- Bridges the open gap between a robot joint's fixed housing and its turning flange, so that a rubber ring stretched over it can't sag into the gap or drag on the flange.
- Datum: the joint's axis, z = 0 at the flange's outer face.
- Turning flange: a land 112.4 mm across from z = 2.3 to 3.0, with a larger shoulder below z = 2.3.
- Housing: a nose 112.4 mm across from z = 7.1 to 7.9, where the 116 mm barrel begins.
- The rubber ring outside has a 2 mm wall and should stand no more than 1 mm over the barrel.
- Turns at up to 180°/s, one turn either way, without lubrication.
- Fitted after flange and housing are joined, and removed to reach screws in the gap.
- 9,000 a year.

The flange rubs at π × 112.4 / 2 = 177 mm/s without grease, which suits PTFE.

The bore is 112.44 mm, 0.04 mm over both lands. The ring runs from z = 2.35 to 7.9. It starts 0.05 mm clear of the flange's shoulder, rests on 0.65 mm of the flange and 0.8 mm of the nose, and spans the 4.1 mm between them.

It is 0.5 mm thick. That makes it 113.44 mm across, so the rubber ring on top ends about 0.7 mm over the barrel. It is also thin enough to bend open. This matters because it can't be slid on from an end once the joint is together: the ring is cut to length from thin tube and then slit across, so that it can be wrapped round the gap. The slit, which the program doesn't draw, must be 2 mm wide: in a joint 40 K warmer, PTFE outgrows the aluminium by about 353 mm × 0.0001 × 40 = 1.4 mm round the ring, and ends that met would lift it off its lands.

CAD program (CadQuery, mm):

```python
"""Large slide ring, drawn closed, without its slit. It bridges the gap between housing and flange; the rubber ring presses it on the housing's nose and on the flange, which turns in it."""

import cadquery as cq

SLIP = 0.04
BAND_FOOT = 2.3
BAND_Z = 7.9
NOSE_WALL = 1.2
SLIDE_RING_T = 0.5

gear_d = 110  # size 25 strain wave gear
slide_bore = gear_d + 2 * NOSE_WALL + SLIP

slide = (
    cq.Workplane("XY", origin=(0, 0, BAND_FOOT + 0.05))
    .circle(slide_bore / 2 + SLIDE_RING_T)
    .circle(slide_bore / 2)
    .extrude(BAND_Z - BAND_FOOT - 0.05)
)

result = slide
```
